A flat spring rod pushes on a turning disc through this pin. 20,000 are needed a year.

- The disc is 3 mm steel with a 4.6 mm hole for the pin. The pin must never work loose from it.
- The rod is 2.5 mm thick with a 6.3 mm eye. It runs 0.25 mm clear of the disc and must rock freely.
- The spring's push is up to 235 N, square to the pin, through the middle of the rod's thickness.
- The rod must be held on, but come off again for repair.
- On the disc's other side, a fixed wall stands 4.25 mm away.
- Indoors, with little or no grease after years of service.

One end is permanent and the other must come apart, so I rivet the first and clip the second. The pin is cold headed in C10C, soft enough to rivet. Heading can't form the clip's groove, so that is turned afterwards, and the pin is then zinc plated.

A 4.5 mm tenon goes through the disc and is set to a head 6.75 mm across and 1.5 high, well clear of the wall at 4.25. The 6 mm body forms a shoulder against the disc, so riveting can't pinch the rod.

The body is 6 mm long. Its groove starts 3 mm from the disc, which gives the 2.5 mm rod 0.25 mm each side. The groove is 5 mm across and 0.8 wide, for a standard E-clip, with 2.2 mm of metal beyond it.

The spring acts 1.5 mm from the disc, so the tenon's root sees 235 x 1.5 / 8.9 mm³ = 40 MPa, which is light even for soft steel.

The model, in CadQuery:

```python
"""Rod pin. Riveted in the disc; an E-clip keeps the spring rod on it."""

import cadquery as cq

END_PLAY = 0.25
EDGE_BREAK = 0.4
DISC_T = 3
PIN_D = 6
PIN_L = 6
PIN_TENON_D = 4.5
ROD_T = 2.5
E_CLIP_D = 5
E_CLIP_GROOVE = 0.8
PIN_GROOVE = ROD_T + 2 * END_PLAY


def rivet_tail(d, grip, riveted):
    """A tenon from z = 0 downward, and its end before or after riveting."""
    radius, length = (0.75 * d, d / 3) if riveted else (d / 2, 0.75 * d)
    return (
        cq.Workplane("XY")
        .circle(d / 2)
        .extrude(-grip)
        .union(cq.Workplane("XY", origin=(0, 0, -grip)).circle(radius).extrude(-length))
    )


riveted = True

groove = (
    cq.Workplane("XY")
    .workplane(offset=PIN_GROOVE)
    .circle(PIN_D)
    .circle(E_CLIP_D / 2)
    .extrude(E_CLIP_GROOVE)
)

pin = (
    cq.Workplane("XY")
    .circle(PIN_D / 2)
    .extrude(PIN_L)
    .faces(">Z")
    .edges()
    .chamfer(EDGE_BREAK)
    .cut(groove)
    .union(rivet_tail(PIN_TENON_D, DISC_T, riveted))
)

result = pin
```
